Ring-spreading pliers need 40,000 of these jaws a year; with the tool's centre pivot as origin, x forward and the tips shut, each turns on a 4.9 mm shoulder at (44.5, 8) and holds a link pin at (-30.5, 4), whose 3 mm tail must end below the inner face. Its tip meets its opposite on y = 0, ends at x = 93.5, enters an 8 mm ring gap with that opposite tip and takes 740 N outside; a 4 mm pad, placed by two 2 × 4 mm dowels at (57, 4.5) and (72, 3.5), doubles the nose on the inner face from x = 51.5 forward.

The rings are 0.8 to 1.2 mm thick with ends 1 to 4.5 mm wide, and lie against a gear or stand free. A lever in the jaw's own layer rises to y = 6 over the centre, and at full opening it stops the jaw on a flank from (-30.5, -1.3) to (-29.3, -3.5) with 1,580 N.

The lever in the same layer forces the shape: the jaw arches over the centre in a bow and comes down to its tail, where a tooth carries the stop flank.

I blank it from 4 mm C45. The tip is only 3.2 mm high, less than the plate's thickness and too slender for a die, so it is blanked wide and milled after the pad is brazed on. Hardening to about 46 HRC follows, then grinding of the meeting face. That face is about 6 mm long; behind it the edge is relieved.

Between pivot and pad the plate works alone and is about 11 mm high. There 740 N × 42 mm over 83 mm³ gives 375 MPa, against a yield of about 1,300.

A notch open to the tip's end takes rings that lie against a gear. Its floor falls 2° away from the end; a level floor would slope toward the end as the jaw bends under load, and the ring could slide off. A groove at x = 87, 0.4 mm deep with a central hollow, takes free-standing rings. The link pin's hole is countersunk in the inner face.

CAD program (OpenSCAD, mm):

```openscad
// Jaw. Inner face on z = 0.

$fn = 96;
eps = 0.01;

// The place that lies length away from start, at that angle to X.
function step(start, length, angle) = start + length * [cos(angle), sin(angle)];

PLATE = 4; // handles, jaws and nose pads
JAW_PIN = [44.5, 8];
HEEL_PIN = [-30, -11]; // link on handle
LINK_PITCH = 15;
LINK_ANGLE = 92;
TAIL_PIN = step(HEEL_PIN, LINK_PITCH, LINK_ANGLE); // link on jaw
JAW_HOLE = 5;
LINK_TAIL = 3;
SINK_D = 5.4;
TIP_X = 93.5;
TIP_W = 3.2;
TIP_R = 0.5;
LAND_X = 87; // the tips meet from here on
NECK = [84.5, 3.6];
NECK_R = 8;
SHOULDER = [75, 7];
LAND = [[LAND_X, 0, 0], [TIP_X, 0, TIP_R]];
TIP = [[TIP_X, TIP_W, 0], [NECK.x, NECK.y, NECK_R]];
TOOTH = [[-30.9, -0.5, 1.5], [-27.1, -7.5, 1.5], [-25.9, 1.5, 1.5]]; // under the link: its rear flank lands flat on the handle's lug
JAW = [
    [SHOULDER.x, SHOULDER.y, 0], [56.5, 9.5, 90], [1.5, 32, 84], // outer edge
    [-41, 9.5, 6.8], [-35.8, -0.5, 5.5], each TOOTH, // tail
    [-1, 14.3, 63], [44.5, 0.7, 70], // inner edge
];
DOWELS = [[57, 4.5], [72, 3.5]]; // place the pad on the jaw for brazing
DOWEL_HOLE = 2.05;
DOWEL_DEPTH = 2.2;
// flat floor in the tip's outer face, open to the end for a ring that lies against a gear
NOTCH_L = 3;
NOTCH_W = 3;
NOTCH_DEPTH = 0.6;
NOTCH_RAKE = 2; // the floor falls away from the end, so that the ring's tension draws it onto the tip
NOTCH = [TIP_X, TIP_W - NOTCH_DEPTH];
GROOVE_X = 87; // across the tip's outer face, behind the notch, for a ring that stands free
GROOVE_R = 1.25;
GROOVE_DEPTH = 0.4;
HOLLOW_DEPTH = 0.7; // a hollow in the groove centres a pointed ring end
TIP_SLOPE = (NECK.y - TIP_W) / (TIP_X - NECK.x);
GROOVE = [GROOVE_X, TIP_W + TIP_SLOPE * (TIP_X - GROOVE_X) - GROOVE_DEPTH];
HOLLOW = [GROOVE_X, TIP_W + TIP_SLOPE * (TIP_X - GROOVE_X) - HOLLOW_DEPTH];
ARC_STEPS = 32; // facets per rounded corner of the outline

function xy(corner) = [corner.x, corner.y];
function unit(v) = v / norm(v);

// The points of one corner (x, y, radius) between its neighbours; radius 0 leaves it sharp.
function corner_points(before, corner, after) =
    corner.z == 0 ? [xy(corner)] :
    let (
        back = unit(xy(before) - xy(corner)),
        ahead = unit(xy(after) - xy(corner)),
        inward = unit(back + ahead),
        half = acos(back * ahead) / 2,
        centre = xy(corner) + inward * corner.z / sin(half),
        middle = atan2(-inward.y, -inward.x),
        sweep = -sign(cross(back, ahead)) * (90 - half)
    )
    [for (i = [0 : ARC_STEPS]) step(centre, corner.z, middle + sweep * (2 * i / ARC_STEPS - 1))];

// A closed outline in the XY plane from its corners (x, y, radius).
module outline(corners) {
    n = len(corners);
    polygon([
        for (i = [0 : n - 1])
            each corner_points(corners[(i + n - 1) % n], corners[i], corners[(i + 1) % n])
    ]);
}

// A box with all edges rounded, centred in x and z, standing on y = 0.
module rounded_box(size, r) {
    hull()
        for (x = [-1, 1] * (size.x / 2 - r), y = [r, size.y - r], z = [-1, 1] * (size.z / 2 - r))
            translate([x, y, z])
                sphere(r);
}

// What jaw and nose pad share, about their seam on z = 0: notch, groove, hollow and dowel holes.
module nose_cuts() {
    // notch
    translate(NOTCH)
        rotate(NOTCH_RAKE)
            rounded_box([2 * (NOTCH_L + GROOVE_R), TIP_W, NOTCH_W + 2 * GROOVE_R], GROOVE_R);
    // groove
    translate([GROOVE.x, GROOVE.y + GROOVE_R])
        cylinder(h = 3 * PLATE, r = GROOVE_R, center = true);
    // hollow
    translate([HOLLOW.x, HOLLOW.y + GROOVE_R])
        sphere(GROOVE_R);
    // dowels
    for (dowel = DOWELS)
        translate(dowel)
            cylinder(h = 2 * DOWEL_DEPTH, d = DOWEL_HOLE, center = true);
}

module jaw() {
    difference() {
        linear_extrude(PLATE)
            outline(concat(LAND, TIP, JAW));
        translate([JAW_PIN.x, JAW_PIN.y, -eps])
            cylinder(h = PLATE + 2 * eps, d = JAW_HOLE);
        translate([TAIL_PIN.x, TAIL_PIN.y, -eps]) {
            cylinder(h = PLATE + 2 * eps, d = LINK_TAIL);
            cylinder(h = SINK_D / 2 + eps, r1 = SINK_D / 2 + eps, r2 = 0);
        }
        nose_cuts();
    }
}

jaw();
```
